- Holds a small proximity switch that tells whether a swinging tablet arm is parked out of the way.
- Datums: the arm's upright pivot axis and the arm's underside.
- Fixing face: an upright, flat bracket, 32 mm wide, 24 mm from the pivot axis on the column's side. Two M5 screws already hold it, 15 and 37 mm below the underside, in line with the axis.
- Switch: inductive, for all metals, 16 x 28 x 8 mm. Its sensing face must lie 3 mm below the arm; its range is 4 mm. Its centre is 28 mm to one side of the axis and 14 mm beyond it, away from the column.
- Two M3 threads in the switch's outer side, 8 mm below the arm's underside, 5 and 15 mm beyond the axis.
- No load but the switch, 15 g. 80 a year.

The screws that hold the bracket can hold the switch too, so the tab slips under their heads and the bracket needs no new holes. Two 5.5 mm holes, 22 mm apart, keep it roughly in place, but their play on the M5 screws still lets the switch sag by 0.7 mm, and the M3 holes add 0.2 mm. That matters, because the switch has only 1 mm of range to spare. So the sensing face is set with a 3 mm gauge under the arm before the M5 screws are tightened.

The switch sits to one side and stands out from the fixing face, which one right-angle bend provides. The foot is 18 mm wide and 43 high. From its upper part a strip 14 mm high runs sideways, bends with a 2 mm inside radius and reaches out along the switch's outer side, where two 3.4 mm holes take the M3 screws. The strip's top edge is level with the sensing face, so the arm passes 3 mm above it as well. But the strip is steel, and an inductive switch that isn't made for flush mounting could take it for the arm, and report the arm parked when it is not. So the designer who picks the switch is asked for a type for flush mounting, of the same size and range, which metal beside it doesn't trip, even level with its face.

With 15 g to carry, 2 mm DC01 is stiff enough. It is laser-cut, bent once and powder coated.

The model, in build123d:

```python
"""Park tab. It lies on the tablet bracket, under its screws, and carries the park switch, a type for flush mounting, as the strip's edge is level with its face. Its origin is on the arm's pivot axis, 11 mm below the arm's underside; y points away from the column"""

from math import acos, sin, tan
from build123d import *

PX = (1, 0, 0)
PY = (0, 1, 0)
UP = (0, 0, 1)
CLEAR = {3: 3.4, 4: 4.5, 5: 5.5, 6: 6.6, 8: 9}
COLUMN_AT = (-340, 62)
TABLET_ROOT = (-340, 142)
TABLET_Z = 1021
TABLET_SCREW_Z = (965, 987)
PARK_AT, PARK_Z, PARK_SCREWS = (-28, 14), TABLET_Z - 30, [(-9, 3), (1, 3)]  # the switch's centre from the pivot axis, its underside from the floor, and its threads from that centre and underside


def outline(points):
    """A closed figure through (u, v) points; a third number rounds that corner."""
    corners = []
    for before, p, after in zip([points[-1], *points], points, [*points[1:], points[0]]):
        here, r = Vector(*p[:2]), p[2] if len(p) > 2 else 0
        a, b = (Vector(*before[:2]) - here).normalized(), (Vector(*after[:2]) - here).normalized()
        half = acos(max(-1, min(1, a.dot(b)))) / 2
        corners.append([here + a * (r / tan(half)), here + (a + b).normalized() * (r / sin(half) - r), here + b * (r / tan(half))] if r else [here])
    with BuildSketch() as figure:
        with BuildLine():
            for corner, following in zip(corners, [*corners[1:], corners[0]]):
                if len(corner) == 3:
                    ThreePointArc(*corner)
                if (corner[-1] - following[0]).length > 1e-5:
                    Line(corner[-1], following[0])
        make_face()
    return figure.sketch


def strip(points, t):
    """The section of a strip of thickness t along a centre line; a third number is that bend's inside radius."""
    ways = [(Vector(*b[:2]) - Vector(*a[:2])).normalized() for a, b in zip(points, points[1:])]
    faces = {1: [], -1: []}
    for p, a, b in zip(points, [ways[0], *ways], [*ways, ways[-1]]):
        across = Vector(-(a + b).Y, (a + b).X) / (1 + a.dot(b))
        for side in faces:
            q = Vector(*p[:2]) + across * (side * t / 2)
            faces[side].append((q.X, q.Y, p[2] + t * (side * a.cross(b).Z < 0) if len(p) > 2 else 0))
    return outline(faces[1] + faces[-1][::-1])


def pad(figure, axis, a, b, mode=Mode.ADD):
    """Extrudes a figure along an axis from a to b. Its (u, v) are (y, z), (x, z) or (x, y)."""
    plane, way = {"x": (Plane.YZ.offset(a), PX), "y": (Plane.XZ.offset(-a), PY), "z": (Plane.XY.offset(a), UP)}[axis]
    extrude(plane * figure, amount=abs(b - a), dir=Vector(way) * (1 if b > a else -1), mode=mode)


def spot(axis, point, at):
    u, v = point
    return {"x": (at, u, v), "y": (u, at, v), "z": (u, v, at)}[axis]


def aim(point, way):
    """The place at a point whose z points that way."""
    return Location(Plane(point, z_dir=way))


def boss(axis, points, d, a, b, mode=Mode.ADD):
    with Locations(*[aim(spot(axis, p, (a + b) / 2), spot(axis, (0, 0), 1)) for p in points]):
        Cylinder(d / 2, abs(b - a), mode=mode)


def holes(axis, points, d, a, b):
    boss(axis, points, d, a, b, Mode.SUBTRACT)


def moved(points, origin):
    """Figure points measured from another origin."""
    return [(p[0] - origin[0], p[1] - origin[1], *p[2:]) for p in points]


face, low, (x, y) = COLUMN_AT[1] + 56 - TABLET_ROOT[1], TABLET_SCREW_Z[0] - 9 - PARK_Z, PARK_AT
with BuildPart() as part:
    pad(strip([(9, face + 1), (x - 9, face + 1, 2), (x - 9, y + 14)], 2), "z", -6, 8)
    pad(outline([(-9, -6), (-9, low, 3), (9, low, 3), (9, -6)]), "y", face, face + 2)
    holes("y", [(0, z - PARK_Z) for z in TABLET_SCREW_Z], CLEAR[5], face, face + 2)
    holes("x", moved(PARK_SCREWS, (-y, 0)), CLEAR[3], x - 10, x - 8)

result = part.part
```
